The outer arm of a rock breaker is a closed box beam, 152 mm wide and 187.0 to 187.4 mm high inside, with 12 mm walls. Raking rock sideways twists it with up to about 41 kNm, and it needs cross walls at three places to keep its section square; that makes 120 a year. In each inside corner a steel angle with 20 mm legs, 3 mm thick, runs along the beam behind the seam. It starts 18 mm past the first cross wall, and must pass the other two unbroken. The roof goes on last, when nobody can reach inside. Some water gets in.

A twisted box fails by going out of square, so a flat plate across it is enough. I use 12 mm S355, as thick as the beam's own walls, so the same weld settings suit both sides of the joint.

The plate is 152 mm wide, to touch both sides, and 187 mm high. That is the beam's least height, so the roof lies down on its own seams and doesn't rock on the plate. It is welded to floor and sides while the beam is open.

Each corner is cut away to a radius of 24 mm. The angle's leg reaches 20.2 mm from the corner, so it passes with almost 4 mm to spare, and the plate's welds stay off the long corner seams. The cut-outs also let water run along the floor, so the plate needs no drain hole. Laser cutting gives the close fit in one step.

The model, in FreeCAD:

```python
"""Diaphragm."""

import math
import FreeCAD as App
import Part
from FreeCAD import Vector

DIPPER_LENGTH = 1950
WELD_GAP = 0.4
HINGE_WIDTH = 216
DIPPER_T, DIPPER_CHEEK_T, DIPPER_INSET, NOSE_R = 12, 20, 8, 85
DIPPER_HALF = HINGE_WIDTH / 2 - DIPPER_CHEEK_T
DIPPER_INNER = DIPPER_HALF - DIPPER_T
DIPPER_TOP, DIPPER_HEEL, DIPPER_KNEE = (-365, 420), (-398, 195), (1650, -100)
DIAPHRAGMS = (15, 650, 1400)  # along the top plate
BACKING = 20


def polar(origin, length, angle):
    return (origin[0] + length * math.cos(math.radians(angle)), origin[1] + length * math.sin(math.radians(angle)))


def heading(a, b):
    return math.degrees(math.atan2(b[1] - a[1], b[0] - a[0]))


def tangent(a, b):
    """The straight from circle a to circle b, each (x, y, r) and left of it; a negative r lies on the right."""
    turn = heading(a, b) - math.degrees(math.asin((b[2] - a[2]) / math.dist(a[:2], b[:2])))
    return polar(a, a[2], turn - 90), polar(b, b[2], turn - 90)


NOSE = (DIPPER_LENGTH, 0)
TOP_END, _ = tangent((*NOSE, NOSE_R), (*DIPPER_TOP, 0))
TOP_ANGLE = heading(DIPPER_TOP, TOP_END)
BOTTOM_ANGLE = heading(DIPPER_HEEL, DIPPER_KNEE)
SKIN = DIPPER_INSET + DIPPER_T  # from a side plate's edge to the inside of the box


def above_bottom(point):
    """How far a point lies above the side plates' lower edge."""
    return math.dist(DIPPER_HEEL, point) * math.sin(math.radians(heading(DIPPER_HEEL, point) - BOTTOM_ANGLE))


DIAPHRAGM_H = round(above_bottom(polar(DIPPER_TOP, DIAPHRAGMS[0], TOP_ANGLE)) - 2 * SKIN - WELD_GAP, 1)

plate = Part.makeBox(2 * DIPPER_INNER, DIAPHRAGM_H, DIPPER_T, Vector(-DIPPER_INNER, -DIAPHRAGM_H / 2, 0))
for x in (-DIPPER_INNER, DIPPER_INNER):
    for y in (-DIAPHRAGM_H / 2, DIAPHRAGM_H / 2):
        plate = plate.cut(Part.makeCylinder(BACKING + 4, DIPPER_T, Vector(x, y, 0)))  # the backing bars run through

result = plate.removeSplitter()
Part.show(result)
```
